Needed: the foot of a survey boat's sounder leg, which joins a bought transducer to the leg. It works under water, directly above the transducer, so it should not disturb the flow much.

- Above: a tube 25 mm outside, with an athwartships hole for an M4 x 40 bolt 16 mm from its lower end. That end is the datum.
- Below: a transducer 44 mm across and 40 mm long, on an M16 x 1.5 stem 32 mm long. Its cable leaves by the stem's end and goes up the tube.
- The transducer's face should be 74 mm below the datum.
- Grounding while going ahead puts up to 31 N sideways on that face.
- Fresh and salt water, season after season, without corrosion locking the stem in.
- 50 a year.

Everything here is round about one axis, so the part is turned. Acetal bar needs no coating, does not corrode onto the stem, and cuts a clean M16 thread.

The upper end is a socket 25.2 mm in bore and 30 mm deep, with a small lead-in. Outside it is 32 mm, which leaves a 3.4 mm wall and suits the M4 x 40 bolt with its nut. The bolt's 4.2 mm hole is 16 mm up.

The foot is 34 mm long. That puts the transducer's face at 34 + 40 = 74 mm, and leaves the 32 mm stem 2 mm short of the tube's end. The stem's bore runs on into the socket, so the cable passes straight up.

A 12 mm flare brings the outside from 32 to 44 mm, flush with the transducer, with no step between them. At the tube's end 31 N × 74 mm is 2.3 N m, under 2 MPa even in the socket's wall there.

The model, in build123d:

```python
"""Sounder holder. The tube's end sits at z = 0; the transducer's M16 x 1.5 stem comes in from below."""

from build123d import *

SLEEVE_FLATS = 32
SLEEVE_L = 30
SOCKET_BORE = 25.2
BOLT_IN, BOLT_HOLE = 16, 4.2  # from a tube's end to its cross bolt; the close hole clocks the tube
LEAD_IN = 0.5
HOLDER_D = 44
HOLDER_FOOT = 34
HOLDER_FLARE = 12
SOUNDER_STEM = 16


def revolved(points):
    """The solid of a profile (radius, z) about the z axis."""
    with BuildPart() as body:
        with BuildSketch(Plane.XZ):
            Polygon(*points, align=None)
        revolve(axis=Axis.Z)
    return body.part


bore, neck, foot = SOCKET_BORE / 2, SLEEVE_FLATS / 2, HOLDER_D / 2
with BuildPart() as holder:
    add(revolved([(SOUNDER_STEM / 2, 0), (bore, 0), (bore, SLEEVE_L - LEAD_IN), (bore + LEAD_IN, SLEEVE_L), (neck, SLEEVE_L), (neck, 0), (foot, -HOLDER_FLARE),
                  (foot, -HOLDER_FOOT), (SOUNDER_STEM / 2, -HOLDER_FOOT)]))
    with Locations((0, 0, BOLT_IN)):
        Cylinder(BOLT_HOLE / 2, HOLDER_D, rotation=(90, 0, 0), mode=Mode.SUBTRACT)

result = holder.part
```
